Design the fixed core of a drone's outrunner motor. Take z = 0 at the pod's flat top, z up.

Below: the pod has a centring recess of 20.2 mm bore, 1.7 deep, and four 3.4 mm holes on a 32 mm circle at 0, 90 ... degrees, for screws from underneath. Four sleeves of 8.7 mm diameter, 4.3 high, stand on a 43 mm circle at 45, 135 ...; air and the motor's leads pass through them.

Above: a stator of 20 mm bore sits from z = 7.5 to 17.5, its windings reaching down to 5.3. The spinning bell's rim, 65 mm inside, comes down to z = 4.6.

Inside: an 8 mm shaft runs in two 8 x 16 x 5 bearings, as far apart as fits below z = 21. The shaft pulls up with 50 N, and the stator reacts 1.8 N m. Heat must get out. 300 a year.

Bearings, stator and pod must share one axis, so this is a turned piece in 6061-T6, which also carries heat from the stator. Spigot, flange and bearing bore are cut in one chucking.

One straight 16.03 mm bore, from z = -1.5 to 19.5, takes both bearings with room for retaining compound. Their middles are then 16 mm apart. A 1 mm lip at the top, 14 mm inside, holds the upper outer ring, so the rotor's 50 N pulls against metal.

Outside, the tube is 19.96 mm for the stator, with a 23 mm shoulder that sets its height at 7.5. Bonded over 10 mm, the joint sees 180 N / 628 mm² = 0.3 MPa at peak torque. The same 19.96 mm diameter runs 1.5 mm below the flange as the spigot.

The flange is 64 mm across and 4 thick, which keeps it 0.6 mm under the bell's rim and 1.3 mm under the windings. It has four M3 threads and four 9 mm vents that fit over the pod's sleeves.

The part in FreeCAD (millimetres):

```python
"""Motor base."""

import FreeCAD as App
import Part
from FreeCAD import Vector
from math import cos, radians, sin

LEAD = 0.4  # lead-in of seats and sockets
RETAINER = 0.03  # play of a bearing's seat, for retaining compound
BASE_D, BASE_T, SPIGOT_L, STATOR_SEAT, STATOR_Z, BASE_SHOULDER, BASE_TOP, BASE_LIP = 64, 4, 1.5, 20, 7.5, 23, 20.5, 14
MOTOR_HOLES = [(16 * cos(radians(a)), 16 * sin(radians(a))) for a in range(0, 360, 90)]
VENT_D = 9
VENTS = [(21.5 * cos(radians(a)), 21.5 * sin(radians(a))) for a in range(45, 360, 90)]
MOTOR_BEARING = (8, 16, 5)  # 688


def half_section(points):
    """The face that a round piece is revolved from, through points (radius, z)."""
    return Part.Face(Part.makePolygon([Vector(r, 0, z) for r, z in points + points[:1]]))


SEAT_R = STATOR_SEAT / 2 - 0.02
BASE_OUTSIDE = [(SEAT_R - 0.4, -SPIGOT_L), (SEAT_R, 0.4 - SPIGOT_L), (SEAT_R, 0), (BASE_D / 2, 0), (BASE_D / 2, BASE_T), (BASE_SHOULDER / 2, BASE_T),
                (BASE_SHOULDER / 2, STATOR_Z), (SEAT_R, STATOR_Z), (SEAT_R, BASE_TOP - 0.5), (SEAT_R - 0.5, BASE_TOP)]
BEARING_R = (MOTOR_BEARING[1] + RETAINER) / 2
BASE_INSIDE = [(BEARING_R + LEAD, -SPIGOT_L), (BEARING_R, LEAD - SPIGOT_L), (BEARING_R, BASE_TOP - 1), (BASE_LIP / 2, BASE_TOP - 1), (BASE_LIP / 2, BASE_TOP)]


def make_motor_base():
    base = half_section(BASE_OUTSIDE + BASE_INSIDE[::-1]).revolve(Vector(0, 0, 0), Vector(0, 0, 1), 360)
    for holes, d in ((MOTOR_HOLES, 3), (VENTS, VENT_D)):
        for x, y in holes:
            base = base.cut(Part.makeCylinder(d / 2, BASE_T, Vector(x, y, 0)))
    return base


result = make_motor_base()
Part.show(result)
```
